The lid of a foam-filled boat float, which also ties the float to two cross beams. It stands in rain and sun, and hands touch its edges. Two are needed a year.

Datum: the float's centreline and the front beam's centre line.
- The float's top is 116 mm wide and runs from 258 mm ahead of the datum to 268 mm behind. Its bonding flanges are 12 mm wide along the sides, with 16 mm lands at the ends.
- Two beams, 60 mm wide, lie across the top at 0 and 203 mm aft. Each takes two M4 screws from below, 40 mm either side of the centreline. Sealant beds both joints.
- A basket hangs 10 mm from the float's inner side and must stay clear.
- Lifting the boat by its beams puts about 14 N through each lid.

Foam supports this lid from below and the flanges carry its edges, so a flat 0.76 mm sheet of 5052 is stiff enough. It is cut by laser in one pass, with nothing to fold.

I make it 120 x 530 mm. That overhangs the float by about 2 mm all round, which hides the bond line and still leaves 8 mm to the basket. Four 4.5 mm holes match the beams' M4 threads. The screws hold the beams while the sealant cures, and the wide bonded faces then share the 14 N.

The corners have a 1.5 mm radius. Because hands meet the rim, its edges are broken by 0.2 mm on both faces; the sheet is too long for a tumbler, so they are brushed. The bonding land is masked when the lid is powder coated.

The model, in build123d:

```python
"""Deck: the float's lid.

x = 0 is the float's centreline, y runs aft from the lid's front edge, 260.16 mm ahead of the brief's datum, and z up from the lid's underside.
"""

from build123d import *

INCH = 25.4
SIDES = (-1, 1)
M4_CLEAR = 4.5
EDGE_BREAK = 0.2
DECK_W = 120
DECK_T = 0.76
DECK_L = 530
DECK_SCREW_PITCH = 80
BEAM_W = 2.375 * INCH
FRONT_Y, BEAM_PITCH = 230, 203
FRONT_BEAM_Y = FRONT_Y + BEAM_W / 2
REAR_BEAM_Y = FRONT_BEAM_Y + BEAM_PITCH
BEAM_YS = (FRONT_BEAM_Y, REAR_BEAM_Y)


def border(faces):
    """The outer edges of these faces, without those of their holes."""
    edges = [edge for face in faces for edge in face.outer_wire().edges()]
    return [edge for edge in edges if edges.count(edge) == 1]


DECK_SCREWS = [(side * DECK_SCREW_PITCH / 2, y) for side in SIDES for y in BEAM_YS]


def deck_blank():
    with BuildPart() as deck:
        with BuildSketch():
            with Locations((0, DECK_L / 2)):
                RectangleRounded(DECK_W, DECK_L, 1.5)
            with Locations(*DECK_SCREWS):
                Circle(M4_CLEAR / 2, mode=Mode.SUBTRACT)
        extrude(amount=DECK_T)
    return deck.part


with BuildPart() as deck:
    add(deck_blank())
    chamfer(border(deck.faces().filter_by(Plane.XY)), EDGE_BREAK)

result = deck.part
```
